- Ends the rise of a vertical arm: it is fixed to the arm's side and strikes a shock absorber from below. 120 a year.
- Datum on the arm's side face: y back from the arm's middle, z up from drive height, arm in its raised position.
- Blow: 34 kN downward at y = 104, z = −104, on a 24 mm button centred 13 mm out from the face.
- Arm: M10 threads at y = −3, z = −213, −185 and −157, and at y = 33, z = −150 and −115. Two 12 mm dowels, 14 mm proud, at y = 31, z = −185 and −80.
- A 12 mm locking pin passes at y = 101, z = −123.
- A proximity switch, 30 mm out from the face, looks for steel at y = 114, z = −155.
- Room: fixed parts begin at y = 128. Above z = −40 the absorber's block begins at y = 77; the arm can rise 48 mm from its raised position, 38 mm of that against the absorber.
- Coolant mist.

The blow lands 73 mm behind the dowels, so it turns the part as well as pushing it down. The dowels, 105 mm apart, each take 17 kN down and 34 × 73/105 = 24 kN sideways, together 29 kN. That is 257 MPa in shear, which hardened pins bear. An ear carries the upper dowel; without that spacing the sideways force would grow.

The body is 19 mm S355 plate, cut by laser and drilled in a jig. That thickness covers most of the button and the full 14 mm of dowel. The nose is 111 mm deep where it leaves the ear, and the stress there is 34,000 × 55 / 39,100 = 48 MPa.

It ends at y = 123, 5 mm short of the fixed parts. With the absorber pressed home, the nose stays 16 mm under the absorber's block, and the ear stands 28 mm in front of it. The dowel holes are reamed together with the arm, so both pins share the load. A tapped M8 hole takes a screw whose head is the switch's target, 3 mm from it. Paint keeps the coolant mist off the steel; the dowel holes and the M8 thread are masked.

The part in build123d (millimetres):

```python
"""Stop strut. Program x is the arm's y, program y is its z, and program z runs out from the arm's side face. Its top meets the shock absorber, and two dowels pass the blow to the arm."""

from build123d import *

PLATE_19 = 19.05
UP = (0, 0, 1)
CLEAR = {3: 3.4, 4: 4.5, 5: 5.5, 6: 6.6, 8: 9, 10: 11, 12: 13.5, 16: 17.5}
DOWEL_D = 12
REAM_STEP = 0.03
DOWEL_EASY = DOWEL_D + REAM_STEP
Z_BLOCK_Z = 123
LOCK_HOLE_D = 12.5
LOCK_AT = (101, -Z_BLOCK_Z)
PROXIMITY_AT = (103, -155)
SIDE_Y = -3
STRUT_SCREWS_Z = (-213, -185, -157)
STRUT_REAR_SCREWS = [(33, -150), (33, -115)]
STRUT_NOSE = 62
FLAG_Y = 114
STRUT_TOP, STRUT_TIP = -104, 123
STRUT_DOWELS, STRUT_EAR = [(31, z) for z in (-185, -80)], 18


def bosses(points, way, d, length, mode=Mode.ADD):
    with Locations(*[Plane(origin=p, z_dir=way) for p in points]):
        Cylinder(d / 2, length, align=(Align.CENTER, Align.CENTER, Align.MIN), mode=mode)


def holes(points, way, d, depth):
    if points:
        bosses(points, way, d, depth, Mode.SUBTRACT)


def outline(points, plane=Plane.XY, radius=0):
    area = sum(a[0] * b[1] - a[1] * b[0] for a, b in zip(points, [*points[1:], points[0]]))
    with BuildSketch(plane) as sketch:
        Polygon(*(points if area > 0 else points[::-1]), align=None)
        if radius:
            fillet(sketch.vertices(), radius)
    return sketch.sketch


low, high, (y, z) = STRUT_SCREWS_Z[0] - 17, STRUT_SCREWS_Z[-1] + 17, STRUT_DOWELS[1]
ear = [(y + STRUT_EAR, STRUT_TOP), (y + STRUT_EAR, z + STRUT_EAR), (y - STRUT_EAR, z + STRUT_EAR), (y - STRUT_EAR, high)]
with BuildPart() as strut:
    extrude(outline([(SIDE_Y - 22, low), (SIDE_Y + 30, low), (STRUT_TIP, STRUT_TOP - STRUT_NOSE), (STRUT_TIP, STRUT_TOP), *ear, (SIDE_Y - 22, high)], radius=6), PLATE_19)
    holes(STRUT_DOWELS, UP, DOWEL_EASY, PLATE_19)
    holes([(SIDE_Y, z) for z in STRUT_SCREWS_Z] + STRUT_REAR_SCREWS, UP, CLEAR[10], PLATE_19)
    holes([(FLAG_Y, PROXIMITY_AT[1])], UP, 8, PLATE_19)  # a screw's head is the proximity switch's target
    holes([LOCK_AT], UP, LOCK_HOLE_D, PLATE_19)

result = strut.part
```
